On this insulating base an M10 x 25 bolt, with a 2.5 mm washer under its head, and a nut clamp a DIN 46235 cable lug to a copper tab, 42 x 3.04 mm, at up to 430 V. From the bolt's axis at the tab's top, x toward the stack and y rearward, the tab ends at x = -21, wears a 0.6 mm thick sleeve from x = 21 and takes M3 screws at y = ±14.5; an earthed bracket lies 33 mm below, with M5 screws at (±22, ±21), and straps pass at x = 29.4. The D19 to D30 cable leaves rearward under a cleat with M5 screws at (±22, 119), and may be pushed sideways with 100 N 250 mm farther on; a 56 mm wide lid opens 120° on a D3 pin at y = -31.5, level with the tab's top, and closes with an M3 screw at (-23.5, 100); the M5 screws hold in knurled inserts 8 mm long, set hot in D6 holes, the M3 screws in 5 mm long ones in D4 holes; 500 a year, -25 to 90 °C.

The base must insulate and also carry the cable. Glass-filled, flame-retardant PA6 does both, and moulding forms the nut pocket, screw bosses and hinge in one shot.

The cable's push is the hard case: 100 N x (369 - 21) mm = 34.8 N m at the rear bracket screws. So the base uses the full 33 mm of height as a deep skirt, 152 mm long, with three cross ribs. It is cored from below to keep the walls even. Its strength with a cable is still to be tested.

The tab lies in a recess of its own thickness, with a deeper bed for the sleeve. Below it a hexagon 16.3 mm across flats keeps the M10 nut from turning. The bolt's tip ends in a blind well with a 3 mm floor, so no live metal faces the bracket.

A shallow R15 cradle guides the cable. The hinge lug at the front has a heel that stops the open lid, and a slide in the mould forms its hole.

CAD program (build123d, mm):

```python
"""Lower terminal base. Its back stands on the bracket at z = 0, so the tab's top lies at z = 33; x and y run from the bolt's axis."""

from build123d import *

UP = (Align.CENTER, Align.CENTER, Align.MIN)
DOWN = (Align.CENTER, Align.CENTER, Align.MAX)
SIDES = (1, -1)
LOWER_H = 25
INSULATOR_T = 8
ACTIVE_W = 122
DUCT_L = 240
MOULD_WALL, MOULD_RIM, MOULD_RIB, BOSS_WALL, DRAFT = 3, 2.2, 1.8, 2.2, 1
CORE_CORNER_R = 1.2
ROOT_R = 0.8
COLLECTOR_W, COLLECTOR_L, COLLECTOR_T = ACTIVE_W + 2, DUCT_L, 3.04
TAB_W, TAB_END, TERMINAL_X, TERMINAL_HOLE = 42, 21, 106, 10.5  # pad for a cable lug M10, DIN 46235, of 120 to 240 mm2; 7.5 clear of the straps
WRAP_X, WRAP_L, WRAP_T, WRAP_BED_W = 78, 14, 0.6, TAB_W + 2.4  # heat-shrink sleeve on the tab, which ends inside the lid
PAD_SCREW_PITCH = 29
INSERT_D = 4
SHORT_HOLE_L = 6
BASE_W, BASE_FRONT, BASE_REAR, BASE_R, BASE_RIB_YS = 56, -27, 125, 5, (24, 56, 88)
LOWER_BASE_H = INSULATOR_T + LOWER_H
BASE_SCREW_X = 22
BASE_SCREW_Y = 21
BASE_HOLE = 5.5
BASE_INSERT_D = 6
BASE_INSERT_L = 8
BASE_BOSS_D = 11
M10_FLATS = 16
M10_NUT_H = 8.4
NUT_BOSS_D = 24
NUT_WELL = 21
CABLE_D = 30
CRADLE_DEPTH = 1.5
CLEAT_Y = 119
HINGE_Y = BASE_FRONT - 4.5
HINGE_R = 3.5
HINGE_LUG_L = 16
HINGE_EYE_L = 4
HINGE_HEEL = 9
HINGE_PIN_D = 3
HINGE_HOLE = HINGE_PIN_D + 0.25
LID_SCREW_AT = (-23.5, 100)


def kinks(face):
    """The corners at which a face's edges don't meet smoothly."""
    edges = face.outer_wire().order_edges()
    return [face.vertices().sort_by_distance(edge @ 0)[0] for k, edge in enumerate(edges) if (edges[k - 1] % 1).get_angle(edge % 0) > 1]


def drafted(face, height, angle):
    """A prism on this face that narrows with its height. With a negative height it hangs under the face."""
    prism, pull = Solid.extrude(face, (0, 0, height)), Plane(face.center(), z_dir=(0, 0, height))
    return prism.draft([side for side in prism.faces() if abs(side.normal_at().Z) < 0.1], pull, angle)


def row(middle, pitch, count):
    return [middle + (k - (count - 1) / 2) * pitch for k in range(count)]


def block(left, right, low, high):
    return [(left, low), (right, low), (right, high), (left, high)]


def grown(points, by):
    """A counter-clockwise polygon with each side moved outward."""
    out = []
    for before, here, after in zip(points[-1:] + points[:-1], points, points[1:] + points[:1]):
        a, b = (Vector(here) - Vector(before)).normalized(), (Vector(after) - Vector(here)).normalized()
        out.append(Vector(here) + Vector(a.Y + b.Y, -a.X - b.X) * (by / (1 + a.dot(b))))
    return out


def collector_outline(play=0.0):
    with BuildSketch(mode=Mode.PRIVATE) as outline:
        Rectangle(COLLECTOR_W, COLLECTOR_L)
        Rectangle(TERMINAL_X + TAB_END, TAB_W, align=(Align.MAX, Align.CENTER))
        fillet(outline.vertices(), 3)
        if play:
            offset(amount=play)
    return outline.sketch


def pocket(mouth, depth):
    """A moulded pocket, with draft and round corners."""
    room = drafted(mouth, depth, DRAFT)
    upright = room.edges().filter_by(lambda edge: abs((edge @ 1 - edge @ 0).Z) > abs(depth) / 2)
    if kinks(mouth):
        room = room.fillet(CORE_CORNER_R, [upright.sort_by_distance(kink)[0] for kink in kinks(mouth)])
    return room.chamfer(ROOT_R, None, room.edges().group_by(Axis.Z)[-1 if depth > 0 else 0])  # a bevel for the root's radius


def tab_seat():
    """The recess for the tab and the copper plate it belongs to, the collector, and the deeper bed for the tab's sleeve, under z = 0."""
    recess = pocket(collector_outline(ROOT_R + 0.1).face(), -COLLECTOR_T)
    with BuildPart(mode=Mode.PRIVATE) as seat:
        add(recess)
        with BuildSketch(), Locations((-WRAP_X, 0)):
            RectangleRounded(WRAP_L + 2, WRAP_BED_W, ROOT_R)
        extrude(amount=-COLLECTOR_T - WRAP_T - 0.1, taper=DRAFT)
    return seat.part


def base_pockets(height):
    """The back of a base is cored between its skirt, three cross ribs and the screws' bosses."""
    with BuildSketch(mode=Mode.PRIVATE) as fields:
        Polygon(*grown(block(-BASE_W / 2, BASE_W / 2, BASE_FRONT, BASE_REAR), -MOULD_RIM), align=None)
        with Locations(*[(0, y) for y in BASE_RIB_YS]):
            Rectangle(BASE_W, MOULD_RIB, mode=Mode.SUBTRACT)
        with Locations(*[(side * BASE_W / 2, y) for side in SIDES for y in (-BASE_SCREW_Y, BASE_SCREW_Y, CLEAT_Y)]):
            SlotCenterToCenter(BASE_W - 2 * BASE_SCREW_X, BASE_BOSS_D, mode=Mode.SUBTRACT)
        Polygon(*block(MOULD_RIM - HINGE_LUG_L / 2, HINGE_LUG_L / 2 - MOULD_RIM, HINGE_Y - HINGE_HEEL + MOULD_RIM, BASE_FRONT), align=None)
    return [pocket(mouth, height - MOULD_WALL - (COLLECTOR_T if abs(mouth.center().Y) < BASE_SCREW_Y else 1)) for mouth in fields.sketch.faces()]


def rear(x, y, z):
    """A place whose z axis points out of the rear end, and whose y axis points down."""
    return Location((x, y, z), (-90, 0, 0))


height = LOWER_BASE_H
side = 1

wall, seat_z, pockets, recess = MOULD_WALL, height - COLLECTOR_T, base_pockets(height), tab_seat()
insert_hole = BASE_INSERT_D / 2 + 0.05, BASE_INSERT_D / 2 - 0.04
with BuildPart() as base:
    with BuildSketch(mode=Mode.PRIVATE) as plan:
        with Locations((0, BASE_FRONT)):
            RectangleRounded(BASE_W, BASE_REAR - BASE_FRONT, BASE_R, align=(Align.CENTER, Align.MIN))
        with Locations((0, HINGE_Y)):  # the hinge lug, whose heel stops the open lid
            Rectangle(HINGE_LUG_L, 2 * HINGE_HEEL)
    add(drafted(Pos(0, 0, height) * plan.face().fillet_2d(ROOT_R, kinks(plan.face())), -height, -DRAFT / 2))
    add(pockets, mode=Mode.SUBTRACT)
    add(Rot(0, 0, 90 - 90 * side) * Pos(TERMINAL_X, 0, height) * recess, mode=Mode.SUBTRACT)
    with BuildSketch(Plane.XY.offset(height)):  # the recess widens to a tray inside the lid's rim
        RectangleRounded(BASE_W - 2 * MOULD_RIM, -2 * (BASE_FRONT + MOULD_RIM), BASE_R - MOULD_RIM)
    extrude(amount=-COLLECTOR_T, taper=DRAFT, mode=Mode.SUBTRACT)
    with Locations(rear(0, 0, height + CABLE_D / 2 - CRADLE_DEPTH)):  # cradle for the lug's barrel and the cable
        Cylinder(CABLE_D / 2, BASE_REAR + 1, align=UP, mode=Mode.SUBTRACT)
    with Locations((0, 0, seat_z)):  # closed boss round the terminal's nut and the bolt's tip
        Cone(NUT_BOSS_D / 2 - 0.3, NUT_BOSS_D / 2, M10_NUT_H + wall, align=DOWN)
        Cone(TERMINAL_HOLE / 2 + wall, TERMINAL_HOLE / 2 + wall + 0.5, NUT_WELL + wall, align=DOWN)
        Cone(TERMINAL_HOLE / 2, TERMINAL_HOLE / 2 + 0.3, NUT_WELL, align=DOWN, mode=Mode.SUBTRACT)
    with Locations(*[(0, y, seat_z) for y in row(0, PAD_SCREW_PITCH, 2)], (*LID_SCREW_AT, height)):  # and round the M3 inserts
        Cone(INSERT_D / 2 + BOSS_WALL - 0.2, INSERT_D / 2 + BOSS_WALL, SHORT_HOLE_L + wall, align=DOWN)
        Cylinder(INSERT_D / 2, SHORT_HOLE_L, align=DOWN, mode=Mode.SUBTRACT)
    with BuildSketch(Plane.XY.offset(seat_z)):
        RegularPolygon(M10_FLATS / 2 + 0.15, 6, major_radius=False)
    extrude(amount=-M10_NUT_H, taper=DRAFT / 2, mode=Mode.SUBTRACT)
    with GridLocations(2 * BASE_SCREW_X, 2 * BASE_SCREW_Y, 2, 2):
        Cone(*insert_hole, BASE_INSERT_L + 1, align=UP, mode=Mode.SUBTRACT)
        Cone(BASE_HOLE / 2 + 0.2, BASE_HOLE / 2 - 0.1, seat_z - wall - WRAP_T, align=UP, mode=Mode.SUBTRACT)
    with Locations((0, CLEAT_Y, height)), GridLocations(2 * BASE_SCREW_X, 0, 2, 1):
        Cone(*insert_hole[::-1], BASE_INSERT_L + 1, align=DOWN, mode=Mode.SUBTRACT)
        Cone(BASE_HOLE / 2 - 0.1, BASE_HOLE / 2 + 0.25, height, align=DOWN, mode=Mode.SUBTRACT)
    with Locations((0, HINGE_Y, height)):
        with GridLocations(HINGE_LUG_L - 0.1 - HINGE_EYE_L, 0, 2, 1):
            Cylinder(HINGE_R, HINGE_EYE_L, rotation=(0, 90, 0))
        Cylinder(HINGE_HOLE / 2, BASE_W, rotation=(0, 90, 0), mode=Mode.SUBTRACT)
        Cylinder(HINGE_PIN_D / 2 + 0.5, HINGE_LUG_L - 0.1 - 2 * HINGE_EYE_L, rotation=(0, 90, 0), mode=Mode.SUBTRACT)

result = base.part
```
